We need a seal between a robot's cast base and the flat back of its connector box. It keeps hall dust out of the wiring space; there is no water jet. Take the middle of the lower edge of the base's flat boss as datum. The boss is 102 wide and 146 high, with 5 mm corners. Its window is 88 wide and runs from 12 to 134 up, with 4 mm corners. Four M4 screws pull the box on, at 42 to each side and at 5.5 and 140.5 up. The box's plate covers the same outline. Greased wires lie inside, and the box comes off for service. 100 a year.

The joint has to stop dust, stand grease and survive being opened. NBR sheet does that. A laser cuts it without a die, which 100 a year would not repay.

I cover the whole land instead of laying a narrow ring. That leaves 7 mm of rubber beside the window and 12 mm above and below it, and it supports the box right under its corner screws, so that they can't tilt the plate. The outline and the window follow the boss, 102 x 146 and 88 x 122.

The sheet is 1 mm thick, enough to take up small unevenness in the two faces. The four 4.5 mm holes let the M4 screws pass and hold the gasket in place while the box goes on. The long sides have no screw for 135 mm, so this is a dust seal and no more.

The model, in CadQuery:

```python
"""Box gasket. y points up, and the brief's datum, the middle of the boss's lower edge, lies at y = 40. z = 0 lies on the boss."""

import cadquery as cq

CLEAR = {3: 3.4, 4: 4.5, 5: 5.5, 6: 6.6, 8: 9, 10: 11}
BOSS_W = 102
BOSS_BOTTOM = 40
BOSS_TOP = 186
BOSS_CORNER = 5
WINDOW_W, WINDOW_BOTTOM, WINDOW_TOP = 88, 52, 174
GASKET_T = 1
BOX_SCREW_Y, BOX_SCREW_EDGE = 42, 5.5
BOX_SPOTS = [(y, z) for y in (-BOX_SCREW_Y, BOX_SCREW_Y) for z in (BOSS_BOTTOM + BOX_SCREW_EDGE, BOSS_TOP - BOX_SCREW_EDGE)]


def block(width, bottom, top, height, corner):
    """A block between these limits, with its upright edges rounded."""
    return (
        cq.Workplane("XY")
        .center(0, (bottom + top) / 2)
        .rect(width, top - bottom)
        .extrude(height)
        .edges("|Z")
        .fillet(corner)
    )


window = block(WINDOW_W, WINDOW_BOTTOM, WINDOW_TOP, GASKET_T, 4)
screw_holes = cq.Workplane("XY").pushPoints(BOX_SPOTS).circle(CLEAR[4] / 2).extrude(GASKET_T)

gasket = block(BOSS_W, BOSS_BOTTOM, BOSS_TOP, GASKET_T, BOSS_CORNER).cut(window).cut(screw_holes)

result = gasket
```
